I need a rod that turns two bearing bushes together, through the middle of a hollow gear shaft. One design should serve two gearboxes in the same robot.

Both bushes have hexagon sockets, 8.08 mm across flats. Measured from the back of the inner bush, which lies against a closed wall, its socket runs from 0 to 4.5 mm. The outer bush's socket runs from 118.5 to 141 mm in one gearbox and from 114.5 to 137 mm in the other. Between them the shaft has an 11 mm bore and spins round the rod, with its axis 0.1 mm beside the rod's.

The rod goes in with the cover and has to find the inner socket unseen. A fitter then turns it from outside with a spanner, at up to 10 Nm. Inside the case, oil reaches it. We use 2,000 a year.

Drawn hexagon bar already has the section that the sockets need, so the rod is C45 bar, 8 mm across flats, sawn to length and faced.

One length of 150 mm suits both gearboxes. Standing 0.5 mm off the closed wall, it projects 9.5 mm from one outer bush and 13.5 mm from the other, enough for a spanner. It is bonded into the outer bush at that height with retaining compound, before the cover goes on. The compound keeps the rod from sliding, and keeps the oil from leaking out through the socket, which is open at both ends.

Its corners measure 9.2 mm, which leaves almost 0.8 mm at the closest place in the shaft's 11 mm bore. Both ends are pointed at 45° down to 6 mm, so the rod finds the inner socket blind and may go in either way round.

At 10 Nm the shear stress is about 100 MPa, and the rod twists by less than 2° between the bushes. They therefore stay practically in step.

The model, in CadQuery:

```python
"""Bush rod. z = 0 is its inner end, 0.5 mm from the back of the inner bush."""

import math
import cadquery as cq


def polar(r, angle):
    return r * math.cos(math.radians(angle)), r * math.sin(math.radians(angle))


BUSH_ROD, BUSH_ROD_LONG = 8, 150

ends = cq.Workplane("XY").circle(10 / 2).extrude(BUSH_ROD_LONG).edges("<Z or >Z").chamfer(2)

rod = (
    cq.Workplane("XY")
    .polyline([polar(BUSH_ROD / 2 / math.cos(math.pi / 6), k * 60) for k in range(6)])
    .close()
    .extrude(BUSH_ROD_LONG)
    .intersect(ends)
)

result = rod
```
